Upper half of a net launcher's rear clamp, under a drone's plate; it also carries the trigger servo. Datum: launcher axis at the clamp's middle, x to the nose, y left, z up.

- Launcher: 42 mm across. A 4 mm dowel at x = 7 stands 4.5 mm above its crown and sets its angle. A burst plug at x = 17.5 needs a 14 mm circle free.
- Plate: underside at z = 28.4; four M3 x 10 screws from below at (±11.9, ±28.6), through 1.6 mm into 5 mm inserts.
- Lower half: M3 screws at y = ±26, 1 mm gap.
- Servo: case 40.4 x 20 mm, from y = 41.9 to 82.3, centred at z = 12. Ears seat at x = 12.4, with 2.9 mm tapping screws at y = 37.4 and 86.9, z = 7 and 17. It pushes the launcher's valve with up to 150 N.
- Guard: two M3 screws from below at (6.4, 37.4) and (6.4, 86.9), seat at z = -8.
- 12 a year.

Servo and valve push each other apart with 150 N, so one piece holds both and the plate stays out of that loop. Clamp, shelf and servo posts are a single PETG print, made on the flat face that meets the plate.

Two posts of 12 x 8.7 mm stand 40.8 mm apart, 0.2 mm a side more than the servo's case. A lintel 6 mm deep ties them above the servo, and a web joins the near post to the clamp. The posts run down to the guard's seat and take its inserts.

The shelf is 3.6 mm thick, so M3 x 10 screws reach 4.8 mm into their inserts. Wells beside the clamp clear their heads.

A slot 4.2 mm wide takes the dowel: it fixes the launcher's angle but leaves it free lengthwise. A round bay, 14.4 mm across, keeps clear of the burst plug.

The part in build123d (millimetres):

```python
"""Rear saddle. Upper half of a clamp under a shelf, with a slot for the valve's dowel and a bay for its burst disc. Two posts carry the trigger servo and its guard"""

import math
from build123d import *

UP = (Align.CENTER, Align.CENTER, Align.MIN)
DOWN = (Align.CENTER, Align.CENTER, Align.MAX)
ARM_TOP = 268  # motor pads and arm roots above the floor
ROOT_H = 38
PLATE_T = 1.6
LOWER_TOP = ARM_TOP - ROOT_H
BELLY = LOWER_TOP - PLATE_T
CLEAR = {2.2: 2.5, 2.5: 2.9, 3: 3.4}
PILOT = {2.2: 1.85, 2.9: 2.45}
INSERT_HOLE_L = 7.5
PRINT_PLAY = 0.2  # a side, where a printed socket takes another piece
RING_R, RING_HOLES = 31, 8
GUN_Z = 200
GUN_D = 42
DOWEL_X = 7
DOWEL_D = 4
BURST_X = 17.5
BURST_SPOT = 14
SADDLE_W = 20
SADDLE_HALF = 31
CLAMP_HALF = 26
CLAMP_GAP = 1
REAR_BOLT = (RING_R * math.sin(math.pi / RING_HOLES), RING_R * math.cos(math.pi / RING_HOLES))
SHELF_T, SHELF_NEAR, SHELF_TAIL, SERVO_POST, HEAD_ROOM = 3.6, 44, -22, (12, 8.7), 6.6
SERVO_AT = (12.4, 52, 212)  # ears' seat and output axis
SERVO_CASE = (40.4, 20, 36.7)
SERVO_AXIS = 10.1
SERVO_HOLES = [(SERVO_AXIS - SERVO_CASE[0] / 2 + x, y) for x in (-24.75, 24.75) for y in (-5, 5)]
LEVER_L = SERVO_AT[2] - GUN_Z
GUARD_ZS = (189, 226)
GUARD_FLOOR_T = 3


def rounded_polygon(points, radius, inset=0):
    with BuildSketch() as sketch:
        with BuildLine():
            Polyline(*points, close=True)
        make_face()
        if inset:
            offset(amount=-inset, kind=Kind.INTERSECTION)
        fillet(sketch.vertices(), radius)
    return sketch.sketch


REAR_BOLTS = [(t * REAR_BOLT[0], s * REAR_BOLT[1]) for t in (1, -1) for s in (1, -1)]


def saddle_section():
    """Upper half of a clamp round the launcher, seen along it, about its axis."""
    with BuildSketch() as section:
        with Locations((0, (BELLY - GUN_Z + CLAMP_GAP / 2) / 2)):
            Rectangle(2 * SADDLE_HALF, BELLY - GUN_Z - CLAMP_GAP / 2)
        Circle(GUN_D / 2, mode=Mode.SUBTRACT)
    return section.sketch


SERVO_POSTS = [(SERVO_AT[0] - SERVO_POST[0] / 2, SERVO_AT[1] - x) for x in sorted({x for x, _ in SERVO_HOLES}, reverse=True)]
GUARD_FLOOR = GUARD_ZS[0] + GUARD_FLOOR_T

top, half, (post_x, near), (_, far) = BELLY - GUN_Z, SADDLE_W / 2, *SERVO_POSTS
front, end = REAR_BOLT[0] + 5, far + SERVO_POST[1] / 2
section = saddle_section()
shelf = rounded_polygon([(SHELF_TAIL, -SHELF_NEAR), (0, -SHELF_NEAR), (front, -SADDLE_HALF - 2), (front, end + 2), (0, end + 2), (-front, SADDLE_HALF + 2), (-front, -SADDLE_HALF)], 2)
with BuildPart() as saddle:
    extrude(Plane.YZ * section, amount=half, both=True)
    extrude(Pos(0, 0, top) * shelf, amount=SHELF_T, dir=(0, 0, -1))
    with Locations(*[(x, y, top) for x, y in SERVO_POSTS]):
        Box(*SERVO_POST, BELLY - GUARD_FLOOR, align=DOWN)
    with Locations((post_x, (near + far) / 2, top)):  # lintel over the servo
        Box(SERVO_POST[0], far - near, top - LEVER_L - SERVO_CASE[1] / 2 - 0.4, align=DOWN)
    with Locations((post_x - SERVO_POST[0] / 4, SADDLE_HALF + 1, top)):  # web from the clamp to the near post
        Box(SERVO_POST[0] / 2, 4, top - CLAMP_GAP / 2, align=DOWN)
    with Locations(*[(x, y, top) for x, y in REAR_BOLTS]):
        Cylinder(CLEAR[3] / 2, SHELF_T, align=DOWN, mode=Mode.SUBTRACT)
        with Locations((0, 0, -SHELF_T)):
            Cylinder(HEAD_ROOM / 2, top, align=DOWN, mode=Mode.SUBTRACT)
    with BuildSketch():
        with Locations((BURST_X, 0)):
            Circle(BURST_SPOT / 2 + PRINT_PLAY)
        with Locations((DOWEL_X + DOWEL_D / 2, 0)):
            SlotOverall(2.5 * DOWEL_D, DOWEL_D + PRINT_PLAY)
    extrude(amount=top, mode=Mode.SUBTRACT)
    with Locations(*[(0, s * CLAMP_HALF, CLAMP_GAP / 2) for s in (1, -1)]):
        Cylinder(2, INSERT_HOLE_L + 2, align=UP, mode=Mode.SUBTRACT)
    with Locations(*[(x, y, GUARD_FLOOR - GUN_Z) for x, y in SERVO_POSTS]):
        Cylinder(2, INSERT_HOLE_L, align=UP, mode=Mode.SUBTRACT)
    with BuildSketch(Plane.YZ.offset(SERVO_AT[0])):
        with Locations(*[(SERVO_AT[1] - x, LEVER_L - y) for x, y in SERVO_HOLES]):
            Circle(PILOT[2.9] / 2)
    extrude(amount=-SERVO_POST[0], mode=Mode.SUBTRACT)

result = saddle.part
```
